- Closes the back of a refrigerator cabinet, over plastic liners and buried refrigerant lines. Insulating foam is then poured behind it and bonds to it.
- Datum: x from the cabinet's middle, z from the floor.
- The steel shell is 754 mm wide with its top at z = 1,714. Its 0.6 mm rear flanges are 20 mm wide and lie in one plane along both sides and the top.
- Below, it laps a flange from z = 230 to 250. A machine cover lies over that lap. Two 4.2 mm screws at x = ±285, z = 239 pass through cover and panel into the flange.
- A fixture takes the pressure of the rising foam; the panel must hold its place until then.
- It faces a kitchen wall, in warm and sometimes damp air.
- 100,000 a year.

The foam will carry this panel, so it can be a flat sheet without beads or flanges. I use 0.6 mm galvanised steel, because the back is out of sight and zinc protects it without paint. It is cut from coil with its holes pierced.

- **Outline:** 750 × 1,482 mm, from z = 230 to 1,712. It stops 2 mm short of the shell's sides and top, so no raw edge sticks out, and still laps the flanges by 18 mm.
- **Fixing:** eleven 4.1 mm holes for 4 mm blind rivets, four up each side at 400 mm pitch and three along the top. They lie 8 mm from the edge, twice the rivet's diameter. Rivets go in from outside, which is the only side open once the liners are in.
- **Lower edge:** two 6 mm holes give the cover's screws 0.9 mm of play all round. The rivets place the panel and the screws only clamp it.

The part in FreeCAD (millimetres):

```python
"""Back panel."""

import FreeCAD as App
import Part
from FreeCAD import Vector

X = 377
D = 620
H = 1714
SHEET = 0.6
REAR_FLANGE = 20
RIVET_ZS, RIVET_XS, RIVET_HOLE = (273, 673, 1073, 1473), (-300, 0, 300), 4.1  # the back panel's rivets
BAY_Z = 250
COVER_SCREWS = [(x, z) for x in (-285, 285) for z in (67, 239)]
SIDES = (-1, 1)

RIVETS = [*((s * (X - REAR_FLANGE / 2), z) for s in SIDES for z in RIVET_ZS), *((x, H - REAR_FLANGE / 2) for x in RIVET_XS)]


def make_back_panel():
    """Closes the shell over the liners and the buried lines; the machine cover's screws clamp its lower edge."""
    low, high = BAY_Z - REAR_FLANGE, H - 2
    panel = Part.makeBox(2 * (X - 2), SHEET, high - low, Vector(-(X - 2), D, low))
    holes = [(x, z, RIVET_HOLE / 2) for x, z in RIVETS]
    holes += [(x, z, 6 / 2) for x, z in COVER_SCREWS[1::2]]
    return panel.cut([Part.makeCylinder(r, SHEET + 2, Vector(x, D - 1, z), Vector(0, 1, 0)) for x, z, r in holes])


result = make_back_panel()
Part.show(result)
```
